A shelf for the circuit boards of a treatment console. Datum: the frame's middle; x across, y toward the back.

- Frame: two cross tubes at y ±65, with M4 threads at x ±58. The threads' flat heads, 9 mm across, stand 1 mm proud and carry the shelf. Uprights leave 150 mm between them.
- It goes in from the back.
- Control board: 136 × 90 mm, centred at y −52, with M3 fixings on 126 × 80.
- Two output boards: 64 × 110 mm each, centred at x ±36, y 62, with M3 fixings on 54 × 100.
- The boards stand on 10 mm spacers, fixed from below.
- The output boards feed electrodes on a person's skin, and must stay isolated from the earthed frame.
- Allow 1 kg for the boards and their wiring.
- 300 a year.

Isolation decides the material. A steel shelf would put earthed metal 10 mm under the output boards, so I use insulating phenolic laminate, 3 mm thick. It is flat, so it is drilled and routed from sheet.

Earthed metal still comes nearer than 10 mm in two ways. The rear M4 screws, at x ±58, y 65, stand under the output boards. Their heads, 3.9 mm high with the washer, leave 6.1 mm of air, less the length of any solder tails. So the output boards must have no electrode copper or pins on their underside within 10 mm of either screw's axis. The rear uprights, at x ±75, stand 7 mm from these boards' outer edges, at x ±68. Beside them, electrode copper and pins must keep 3 mm in from the edge, which makes 10 mm.

At 144 mm wide it has 3 mm to spare at each upright. It runs from y −106 to 124, which covers all three boards with 7 mm or more beyond their ends. The corners are rounded to 6 mm.

Ten newtons at mid-span, over 130 mm between the tubes, bend it by about 0.2 mm, so it needs no ribs.

Four 4.5 mm holes at x ±58, y ±65 take the M4 screws into the frame. Twelve 3.4 mm holes take the M3 screws of the spacers, four for each board. All holes are plain and round, so they are drilled in the same setup as the outline.

The part in FreeCAD (millimetres):

```python
"""Upper deck."""

import FreeCAD as App
import Part
from FreeCAD import Vector

FRAME_Y = 65
DECK_SCREW_X = 58
DECK_W = 144
DECK_T = 3
DECK_R = 6
UPPER_DECK = (-106, 124)
CONTROL_HOLES = (126, 80)
CONTROL_Y = -52
OUTPUT_HOLES = (54, 100)
OUTPUT_X = 36
OUTPUT_Y = 62
CLEAR = {3: 3.4, 4: 4.5, 5: 5.5, 6: 6.6, 8: 9}
SIDES = (-1, 1)


def grid(width, depth):
    return [(x * width / 2, y * depth / 2) for x in SIDES for y in SIDES]


UPPER_DECK_HOLES = grid(2 * DECK_SCREW_X, 2 * FRAME_Y)
STANDOFF_HOLES = [(x, CONTROL_Y + y) for x, y in grid(*CONTROL_HOLES)] + [(side * OUTPUT_X + x, OUTPUT_Y + y) for side in SIDES for x, y in grid(*OUTPUT_HOLES)]
span = UPPER_DECK
holes = {4: UPPER_DECK_HOLES, 3: STANDOFF_HOLES}

plate = Part.makeBox(DECK_W, span[1] - span[0], DECK_T, Vector(-DECK_W / 2, span[0], 0))
plate = plate.makeFillet(DECK_R, [e for e in plate.Edges if e.BoundBox.ZLength > DECK_T / 2])
plate = plate.cut([
    Part.makeCylinder(CLEAR[size] / 2, DECK_T + 2, Vector(x, y, -1))
    for size, places in holes.items()
    for x, y in places
])

result = plate
Part.show(result)
```
